A cable elbow stands on a 3 mm sheet bracket, where people kick it and pull the cable. Your part must take those forces, up to 500 N in any direction at the cable's mouth, 40 mm in front of the elbow's axis and 24 mm above the bracket's underside, and lead them into the frame.

Datum: the elbow's axis and the bracket's underside. The elbow's M25 x 1.5 thread reaches 12 mm below the bracket and takes a locknut 3.5 mm thick, 30 across flats. The bracket is 42 mm wide, round at its front end, with a wing on each side beside the elbow, and bends down into a wall 50 mm behind the axis, with an inside radius of 3 mm.

Three M5 screws come through that wall at 0 and ±12 mm across, 5.5 mm below the bracket, and stand out 11 mm. A motor that rocks with the lift comes up to 13 mm below the bracket. Indoors, damp. 200 a year.

The mouth is 90 mm from the wall and 29 mm above the plate's middle, so 500 N in the worst direction gives 47 N m. On a plate 42 mm wide and 10 thick that is 68 MPa, well within S355, and 10 mm still clears the rocking motor by 3.

The plate follows the bracket's outline without the wings, so a laser cuts it, with a 25.4 mm hole for the elbow. Milling does the rest.

Under the elbow the plate is thinned to 8 mm. With all 10 mm, only 2 mm of thread would be left for a 3.5 mm nut; now there are 4. There the net section is 16.6 x 8 mm and sees at most 500 N × 49 mm, or 138 MPa.

The root face is milled flat and has three M5 threads 12.5 mm deep for the 11 mm of screw. The upper root corner is bevelled by 3 mm for the bracket's bend. With only 2 mm, both edges of the bevel would foul the 3 mm radius by 0.16 mm, and the arm couldn't lie flat on bracket and wall. The bevel ends level with the top of the threads.

The root screws are the weak spot. They lie 2.5 mm below that bevel, so 47 N m upward pulls on them with at least 19 kN, or 6.3 kN each. A class 8.8 M5 is tightened to only about 6 kN, so they must be class 12.9, tightened to 9 N m.

The part in build123d (millimetres):

```python
"""Elbow arm. Takes knocks and the cable's pull from the elbow to the frame; the origin is on the elbow's axis in the plate's lower face,
10 mm below the bracket's underside, with x toward the wall and z up."""

import math
from build123d import *

PITCH = {2.5: 0.45, 3: 0.5, 4: 0.7, 5: 0.8, 6: 1, 8: 1.25}
TAP_DRILL = {2.5: 2.05, 3: 2.5, 4: 3.3, 5: 4.2, 6: 5, 8: 6.8}
DRILL_POINT = 140
FRAME_X = 62
PLATE_T = 3
FRONT_X = -FRAME_X - PLATE_T
TONGUE_Z = 114.5
TONGUE_Y = 21
ARM_T, ARM_SEAT, ARM_BEVEL, ARM_SCREW_PITCH, ARM_SCREW_Z, ARM_THREAD = 10, (20, 8), 3, 12, 106, 12.5  # the seat's reach and thickness at the elbow
ELBOW_X = -115
ELBOW_THREAD = 25
ARM_HOLES = [(k * ARM_SCREW_PITCH, ARM_SCREW_Z) for k in (-1, 0, 1)]


def outline(points, plane=Plane.XY):
    """A closed sketch through (x, y) or, with a corner radius, (x, y, r)."""
    if sum(a[0] * b[1] - b[0] * a[1] for a, b in zip(points, points[1:] + points[:1])) < 0:
        points = points[::-1]
    with BuildSketch(plane) as sketch:
        Polygon(*[p[:2] for p in points], align=None)
        for x, y, r in (p for p in points if len(p) > 2):
            fillet(sketch.vertices().sort_by_distance((x, y, 0))[0], r)
    return sketch.sketch


def half_section(profile):
    """The sketch of a turned piece, from (diameter, z)."""
    return outline([(d / 2, *rest) for d, *rest in profile], Plane.XZ)


def drill_depth(size, thread):
    return thread + 2 * PITCH[size]


def point_length(d):
    return d / 2 / math.tan(math.radians(DRILL_POINT / 2))


def blind_hole(d, depth, drill, drilled):
    """The room of a hole that enters at z = 0 toward -z: finished to d, and drilled on to a point."""
    with BuildPart() as room:
        steps = [(d, -depth), (drill, -depth)] if drill < d else []
        revolve(half_section([(0, 0), (d, 0), *steps, (drill, -drilled), (0, -drilled - point_length(drill))]), Axis.Z)
    return room.part


def tap_holes(places, size, thread):
    room = blind_hole(size, thread, TAP_DRILL[size], drill_depth(size, thread))
    add([place * room for place in places], mode=Mode.SUBTRACT)


def block(x, y, z, mode=Mode.ADD):
    """A box between the limits given for each axis."""
    add(Solid.make_box(*(abs(b - a) for a, b in (x, y, z)), Plane((min(x), min(y), min(z)))), mode=mode)


ARM_L, ARM_Z = FRONT_X - ELBOW_X, TONGUE_Z - PLATE_T - ARM_T


def arm_plate(length):
    with BuildPart() as plate:
        with BuildSketch():
            Circle(TONGUE_Y)
            Rectangle(length, 2 * TONGUE_Y, align=(Align.MIN, Align.CENTER))
            Circle(ELBOW_THREAD / 2 + 0.2, mode=Mode.SUBTRACT)
        extrude(amount=ARM_T)
    return plate.part


with BuildPart() as arm:
    add(arm_plate(ARM_L))
    chamfer(arm.edges().filter_by(Axis.Y).sort_by(Axis.Z)[-1], ARM_BEVEL)  # as large as the inside radius of the bracket's bend
    block((-TONGUE_Y, ARM_SEAT[0]), (-TONGUE_Y, TONGUE_Y), (0, ARM_T - ARM_SEAT[1]), Mode.SUBTRACT)
    tap_holes([Pos(ARM_L, y, z - ARM_Z) * Rot(0, 90, 0) for y, z in ARM_HOLES], 5, ARM_THREAD)

result = arm.part
```
